Design the arm that carries the right front motor of a quadcopter; 1,500 are needed a year. Measured from the middle of the electronics stack, x to the right and y forward, the motor's axis is at (96.8, 39.2). It has four M3 holes on a 16 mm circle, at 45° to a line pointing 16° forward of sideways, and needs a 6 mm relief in the middle. The root is clamped between two plates 6 mm apart that reach out to about x 36, by M3 screws at (15.25, ±15.25), (16.5, 25) and (30.5, 24.5). The first two also hold the electronics and must stay in when the arm is changed. A centre block has corners (18.4, ±10.8), (14.4, ±10.8) and (11.3, ±13.4), then follows x 11.3; another arm begins at y −19.6. The motor pulls 16 N square to the plates, and crashes strike the arm from the front.

Two loads in different planes suggest a truss. A beam 8 to 9 mm wide runs from the clamp screw to the motor and takes the thrust. A strut about 4 mm wide runs back to the rear stack screw and braces the beam against a blow from the front.

The plates' gap makes the sheet 6 mm thick. At the clamp hole the moment is 16 × 68 = 1,090 N·mm on a net width of 6.0 mm; with the bevel taken off, that gives about 33 MPa before the strut helps. Phenolic laminate stands that, but at about 8 GPa the motor moves about 1.2 mm at full thrust, which is soft for a flying arm. The arm is therefore cut from carbon-fibre epoxy laminate, also 6 mm thick, with the beam along the fibres: at about 50 GPa the motor moves 1.2 × 8 / 50 = 0.19 mm. The centre block and the other arms must match its thickness and come from the same sheet, so their designers are asked to take this laminate too. Carbon conducts, so the edges that the motor's wires cross are sanded smooth.

Both stack screws sit in forks open toward the middle, so the arm slides out sideways past them once they are half a turn slack and the other two screws are out. The outline is routed, with 1.7 mm radii in the window's corners. A V-cutter makes the bevels along beam and strut and the lead-ins at the root's two closed screw holes.

The part in build123d (millimetres):

```python
"""Front arm right, drawn belly up.

The motor stands on the face z = 0, and the belly face is z = 6. x = y = 0 is the middle of the electronics stack;
y points forward and x to the aircraft's left, so this arm lies at negative x.
"""

import math
from build123d import *

ARM_T = 6  # carbon-fibre epoxy laminate; the arms and the centre block of one frame come from one sheet
M3_CLEAR = 3.1
VEE_ANGLE = 120
VEE_SLOPE = 1 / math.tan(math.radians(VEE_ANGLE / 2))
M3_LEAD_IN = 3.9  # across its mouth
PLAY = 0.1
STACK_PITCH = 30.5
FRONT_CLAMP = (30.5, 24.5)
FRONT_POST = (16.5, 25)
MOTOR_CIRCLE = 16  # the "16 x 16" M3 face of a 2207 motor
MOTOR_RELIEF = 6
BEVEL = 1.7
BEVEL_OFFSET = 0.3  # the bevel's apex runs this far outside the edge
BEAM_LINE_L, BEAM_LINE_W = 14, 0.8  # carries the edge of the beam's outer bevel on over the motor pad
CROTCH_R = 1.7
FRONT_MOTOR, FRONT_TOE_ANGLE = (96.8, 39.2), 16
FRONT_PAD = [(-15, 5.3, 8), (-6, 9.7, 3), (0, 6.3, 6), (6, 8.9, 3), (12, 5.7, 10), (22.3, 2.6, 2.4),
             (22.3, -2.6, 2.4), (16, -5.2, 10), (7, -9.2, 6), (-6, -9.4, 6), (-11, -7.9, 4)]
FRONT_WINDOW = [(31, 20.2), (88.5, 33.9), (24.5, -14.2)]
FORK_L = 8
FORK_MOUTH = [(14.5, 11, 2), (12.3, 12.8, 0.5), (14.6, STACK_PITCH / 2, 1.7), (11.5, 18, 0.6)]
FRONT_STRUT_FOOT = [(23.3, -19.4, 2), (11.5, -19.4, 0.6), *[(x, -y, r) for x, y, r in FORK_MOUTH[::-1]], (19, -11.5, 3)]
FRONT_BEAM_ROOT = [(25, 15.5, 6), (19, 11, 3), *FORK_MOUTH, (11.5, 28.7, 1.5), (27, 28.7, 10)]


def outline(corners, plane=Plane.XY):
    """A sketch through the corners, each rounded by its radius."""
    with BuildSketch(plane) as sketch:
        with BuildLine():
            FilletPolyline(*[c[:2] for c in corners], radius=[c[2] for c in corners], close=True)
        make_face()
    return sketch.sketch


def pairs(*points):
    """Each place, and its twin on the right side."""
    return [p for x, y in points for p in ((x, y), (-x, y))]


def square(pitch, y=0):
    return pairs((pitch / 2, y + pitch / 2), (pitch / 2, y - pitch / 2))


def placed(corners, origin, angle):
    """The corners turned by the angle, then moved to the origin."""
    return [(*tuple(Vector(x, y).rotate(Axis.Z, angle) + Vector(origin))[:2], *rest) for x, y, *rest in corners]


def grown(corners, by):
    """The outline moved outward all round."""
    points = [Vector(c[:2]) for c in corners]
    way = math.copysign(1, sum(a.cross(b).Z for a, b in zip(points, points[1:] + points[:1])))
    moved = []
    for before, point, after, corner in zip(points[-1:] + points, points, points[1:] + points[:1], corners):
        a, b = (point - before).normalized(), (after - point).normalized()
        shift = (a + b).cross(Vector(0, 0, way)) * (by / (1 + a.dot(b)))
        radius = corner[2] and max(corner[2] + math.copysign(1, a.cross(b).Z) * way * by, 0)
        moved.append((point.X + shift.X, point.Y + shift.Y, radius))
    return moved


def level(z):
    return Plane.XY.offset(z)


def vee(start, end, width, top):
    """The top and the bottom of a V-groove between two points: the two sections of a loft."""
    sections = []
    for across in (width, PLAY):
        with BuildSketch(level(top - (width - across) / 2 * VEE_SLOPE)) as section:
            SlotCenterPoint((Vector(start) + Vector(end)) / 2, end, across)
        sections.append(section.sketch)
    return sections


UP = (0, 0, 1)
STACK = square(STACK_PITCH)
MOTOR_HOLES = square(MOTOR_CIRCLE / math.sqrt(2))


class Truss:
    """The sizes of a left arm. Its outline runs round the pad, the strut's foot, the window and the beam's root."""

    def __init__(self, motor, angle, pad, foot, window, root, screws, heel, forks=()):
        self.motor, self.angle, self.screws, self.heel = motor, angle, screws, heel
        self.window = [(*corner, CROTCH_R) for corner in window]
        self.corners = placed(pad, motor, angle) + foot + self.window[::-1] + root
        self.motor_holes = placed(MOTOR_HOLES, motor, angle)
        self.forks = [(x + (M3_CLEAR - FORK_L) / 2, y) for x, y in forks]
        self.edges = [(root[-1][:2], self.corners[0][:2]), (self.corners[len(pad) - 1][:2], foot[0][:2])]
        beam, strut = placed([(x - motor[0], y - motor[1], 0) for x, y, _ in (root[-1], foot[0])], (0, 0), -angle)
        self.tip = [beam, *pad, strut]
        self.pad = [(*pad[0][:2], 0), *pad[1:-1], (*pad[-1][:2], 0)]

    def grooves(self):
        """Start, end and width of each V-cut in the belly face: beam and strut outside, the beam's line, beam and strut inside."""
        width, margin, cuts = 2 * (BEVEL + BEVEL_OFFSET), 2 * BEVEL, []
        for start, end in self.edges:
            along = (Vector(end) - Vector(start)).normalized()
            aside = along.rotate(Axis.Z, 90) * BEVEL_OFFSET
            cuts.append((Vector(start) + along * margin + aside, Vector(end) - along * margin + aside, width))
        start, end, _ = cuts[0]
        along = (end - start).normalized()
        edge = end + along.rotate(Axis.Z, -90) * width / 2
        cuts.append((edge, edge + along * BEAM_LINE_L, BEAM_LINE_W))
        beam, crotch, strut = (Vector(corner[:2]) for corner in grown(self.window, -BEVEL_OFFSET))
        return cuts + [(root + (crotch - root).normalized() * margin, crotch, width) for root in (beam, strut)]


FRONT = Truss(FRONT_MOTOR, FRONT_TOE_ANGLE, FRONT_PAD, FRONT_STRUT_FOOT, FRONT_WINDOW, FRONT_BEAM_ROOT, [FRONT_CLAMP, FRONT_POST], -1, STACK[::2])
truss = FRONT
right = True

with BuildPart() as part:
    extrude(outline(truss.corners), ARM_T, dir=UP)
    with Locations(level(ARM_T)), Locations(*truss.screws):
        CounterSinkHole(M3_CLEAR / 2, M3_LEAD_IN / 2, counter_sink_angle=VEE_ANGLE)
    with Locations(*truss.motor_holes):
        Hole(M3_CLEAR / 2)
    with Locations(truss.motor):
        Hole(MOTOR_RELIEF / 2)
    for fork in truss.forks:
        with BuildSketch(), Locations(fork):
            SlotOverall(FORK_L, M3_CLEAR)
        extrude(amount=ARM_T, mode=Mode.SUBTRACT)
    for groove in truss.grooves():
        loft(vee(*groove, ARM_T), ruled=True, mode=Mode.SUBTRACT)
    if right:
        mirror(about=Plane.YZ, mode=Mode.REPLACE)

result = part.part
```
